When a wearer stands on this prosthetic leg, most of the weight passes through a track roller on top of the thigh. A post has to hold that roller.

1. Base: a flat plate, 10 mm thick. Screws can come up through it from below.
2. Roller: its axis is horizontal, 16 mm above the plate. It is 12 mm wide, and its middle runs 7 mm from the post's near face.
3. Its stud is 23 mm long with an M10 × 1 end, a 2 mm washer and a 5 mm nut. An eccentric collar, 13 mm in diameter and 10 mm long, must turn in the post for adjustment.
4. A fixed guard arches over the post, at a radius of 90 mm about a point 120 mm above the plate. The post swings about that point and must stay clear.
5. Loads: 1,650 N down on the roller, and 710 N forward or back at the end stops.

Two a year.

The stud sets the thickness. Post, washer and nut must fit in 23 mm, and the 10 mm collar must be buried. At 12 mm thick the stack is 19 mm.

The load hangs 7 mm outside the near face and tries to tip the post over its edge: 1,650 N × 7 mm = 11.6 N m. Two M5 screws in the middle of the foot, 6 mm from that edge, share 1.9 kN. They stand 26 mm apart, which leaves more than 4 mm of metal between each thread and the collar's bore. The foot is 40 mm long, to stand up to the push at the end stops.

Beside the 13 mm bore, 27 × 12 mm of section remains. The load acts 13 mm from its middle, which gives about 38 MPa with the direct load. I use 7075-T6, milled, with the two threads made in a jig.

The top is 28 mm high with 10 mm corners, and passes 2 mm under the guard.

The part in build123d (millimetres):

```python
"""Roller post."""

from math import radians, sin, tan
from build123d import *

ROLLER_DROP = 104
COLLAR_D = 13
ARM_DROP = 120
POST_X, POST_HALF, POST_H, POST_SCREW = (-12, 0), 20, 28, 13
THREAD_PITCH = {2.5: 0.45, 3: 0.5, 4: 0.7, 5: 0.8, 6: 1, 8: 1.25, 10: 1.5}
LEAD_IN = 0.4
X = Vector(1, 0, 0)
Z = Vector(0, 0, 1)


def outline(corners):
    """A face through corners (u, v) or (u, v, radius)."""
    spots, edges, ends = [Vector(*c[:2]) for c in corners], [], []
    for k, (p, c) in enumerate(zip(spots, corners)):
        a, b, r = (spots[k - 1] - p).normalized(), (spots[(k + 1) % len(spots)] - p).normalized(), sum(c[2:])
        half = radians(a.get_angle(b)) / 2
        ends.append((p + a * (r / tan(half)), p + b * (r / tan(half))))
        if r:
            edges.append(Edge.make_three_point_arc(ends[k][0], p + (a + b).normalized() * (r / sin(half) - r), ends[k][1]))
    edges += [Edge.make_line(p[1], q[0]) for p, q in zip(ends, ends[1:] + ends[:1]) if (p[1] - q[0]).length > 1e-6]
    face = Face(Wire(edges))
    return face if face.normal_at().Z > 0 else -face


def facing(point, way):
    """The place whose z points along way."""
    return Location(Plane(point, z_dir=way))


def spun(profile):
    """A solid of revolution about z from (radius, z) points."""
    return Solid.revolve(Plane.XZ * outline(profile), 360, Axis.Z)


def seat(d, depth, lead=LEAD_IN):
    return [(d / 2 + lead, 0), (d / 2, lead), (d / 2, depth), (0, depth)]


def tapped(m, depth):
    core, end = m - THREAD_PITCH[m], depth + 2 * THREAD_PITCH[m]
    return [(m / 2, 0), (m / 2, depth), (core / 2, depth), (core / 2, end), (0, end + 0.3 * core)]


def drill(hole, way, points):
    """Cuts the hole into the part being built, at each point, along way."""
    with Locations(*(facing(p, way) for p in points)):
        add(spun([(0, hole[0][1]), *hole]), mode=Mode.SUBTRACT)


def slab(face, plane, a, b, mode=Mode.ADD):
    """Extrudes the face on plane from a to b in the part being built."""
    extrude(plane.offset(a) * face, amount=b - a, dir=plane.z_dir, mode=mode)


with BuildPart() as post:
    slab(outline([(-POST_HALF, 0), (POST_HALF, 0), (POST_HALF, POST_H, 10), (-POST_HALF, POST_H, 10)]), Plane.YZ, *POST_X)
    drill(seat(COLLAR_D + 0.03, POST_X[1] - POST_X[0]), X, [(POST_X[0], 0, ARM_DROP - ROLLER_DROP)])
    drill(tapped(5, 12), Z, [(sum(POST_X) / 2, side * POST_SCREW, 0) for side in (-1, 1)])

result = post.part
```
